Cables pass through the middle of a robot joint whose drive shaft is hollow and fast. They must never touch it.

Measured inward from the outer face of the joint's rear cover:

- The cover is 4 mm thick, with a 54.4 mm hole and three M4 threads on a 66 mm circle.
- The fast shaft and its pulley lie from 15 to 83 mm, with a bore of 56 mm, and turn at up to 2,450 rpm.
- From 83 to 109 mm follows the slow output, also with a 56 mm bore. Beyond it the bore opens out.
- The bundle is one 24 mm torch cable with three thin leads round it, reaching 23 mm from the axis. It twists by 155° each way and shifts a little lengthwise.

The part stands still with the cover. It must come out from behind for service. 120 are needed a year.

Between a bundle of 23 mm radius and a shaft bore of 28 mm there are 5 mm to share. A tube of 54 mm outside and 50 mm inside gives the cables 2 mm, the wall 2 mm and the running gap 1 mm.

Acetal is right for so thin a wall: cables slide on it without wearing, and if a knock makes it touch the shaft it rubs instead of seizing. At this volume it is turned from bar. No mould would pay.

The tube reaches 104 mm in. That covers the fast shaft, which ends at 83 mm, and carries the cables on into the slow output, where a touch does no harm.

Outside the cover sits a flange, 76 mm across and 4 mm thick, with three 4.5 mm holes. Three screws free the guide rearward. The mouth has a 2 mm chamfer, since the bundle bends as it enters there.

At the tube's inner end the thin leads spread out over the bore's edge into the wider bore, and rub on it as the bundle twists. A sharp edge would wear into their jackets, so it is rounded to a radius of 1 mm, half the wall.

The model, in CadQuery:

```python
"""Cable guide. Keeps the cables off the joint's fast shaft.
z = 0 is the cover's outer face and z points outward, so depths into the joint are negative."""

import cadquery as cq

GUIDE = (54, 50)
CLEAR = {3: 3.4, 4: 4.5, 5: 5.5, 6: 6.6, 8: 9, 10: 11, 12: 13.5, 16: 17.5}

GUIDE_HOLES = (3, 66)  # count, bolt circle diameter

outside, bore = GUIDE[0] / 2, GUIDE[1] / 2
count, diameter = GUIDE_HOLES

guide = (
    cq.Workplane("XZ")
    .moveTo(bore + 2, 4)
    .lineTo(38, 4)
    .lineTo(38, 0)
    .lineTo(outside, 0)
    .lineTo(outside, -104)
    .lineTo(bore + 1, -104)
    .tangentArcPoint((bore, -103), relative=False)  # round where the leads spread out
    .lineTo(bore, 2)
    .close()
    .revolve(360, (0, 0, 0), (0, 1, 0))
)
guide = guide.cut(
    cq.Workplane("XY")
    .polarArray(diameter / 2, 180 / count, 360, count)
    .circle(CLEAR[4] / 2)
    .extrude(4)
)

result = guide
```
